The joint between a motor's rear bracket and its encoder cover needs a gasket for IP67, at up to about 90 °C.

The bracket's face is flat, apart from a raised ring 106.6 mm across on the shaft's axis. The cover's rim runs from 107 to 112 mm across. At the top it opens into a tower 41 mm wide, with side walls of 2.5 mm; the tower's top wall lies between 70.5 and 75.7 mm above the axis.

Three M4 screws pull the joint together on a 129 mm circle, at 30°, 150° and 270° (up is 90°). A steel washer 9 mm across and 1.5 mm thick surrounds each and fixes the closed gap. The washers must not get lost while the cover goes on. Quantity: 2,000 a year.

With the gap fixed at 1.5 mm, 2 mm sheet gives a squeeze of 25%, whatever the torque on the screws. NBR stands water and 90 °C, and a flat outline is cut on a steel-rule die.

The inner edge follows the cover's inside, 107 mm across, so the bracket's raised ring centres the gasket. Outside, it stands 1.5 mm beyond the can and the tower's sides, so the rim's outer edge stays on rubber there if the gasket shifts a little.

Each washer sits in an ear of 15 mm. The ear's hole is 8.7 mm, 0.3 mm under the washer, so the rubber grips it during assembly. About 3 mm of rubber stays round the hole, enough to cut and handle without tearing. The ears run into the ring, so gasket and washers go on as one piece.

CAD program (build123d, mm):

```python
"""Cover gasket. Its ears hold the three washers that stop its squeeze."""

from build123d import *

COVER_GASKET_T, COVER_GASKET_SET, GASKET_WEB = 2, 1.5, 3
STOP_WASHER, STOP_GRIP = (4.3, 9, COVER_GASKET_SET), 0.3  # in the cover's gasket
COVER_D = 112
COVER_WALL = 2.5
TOWER_W, TOWER_TOP, TOWER_DECK = 41, 75.7, 5.2
COVER_PCD = 129
COVER_ANGLE = 30
LUGS = 3
GASKET_RIM = 1.5

ear, hole = STOP_WASHER[1] + 2 * GASKET_WEB, STOP_WASHER[1] - STOP_GRIP
with BuildPart() as gasket:
    with BuildSketch():
        with Locations(Rot(0, 0, 90)):
            Circle(COVER_D / 2 + GASKET_RIM)
        Rectangle(TOWER_W + 2 * GASKET_RIM, TOWER_TOP, align=(Align.CENTER, Align.MIN))
        with PolarLocations(COVER_PCD / 2, LUGS, COVER_ANGLE):
            Circle(ear / 2)
            Rectangle(ear, ear, align=(Align.MAX, Align.CENTER))
        Circle(COVER_D / 2 - COVER_WALL, mode=Mode.SUBTRACT)
        Rectangle(TOWER_W - 2 * COVER_WALL, TOWER_TOP - TOWER_DECK, align=(Align.CENTER, Align.MIN), mode=Mode.SUBTRACT)
        with PolarLocations(COVER_PCD / 2, LUGS, COVER_ANGLE):
            Circle(hole / 2, mode=Mode.SUBTRACT)
    extrude(amount=COVER_GASKET_T)

result = gasket.part
```
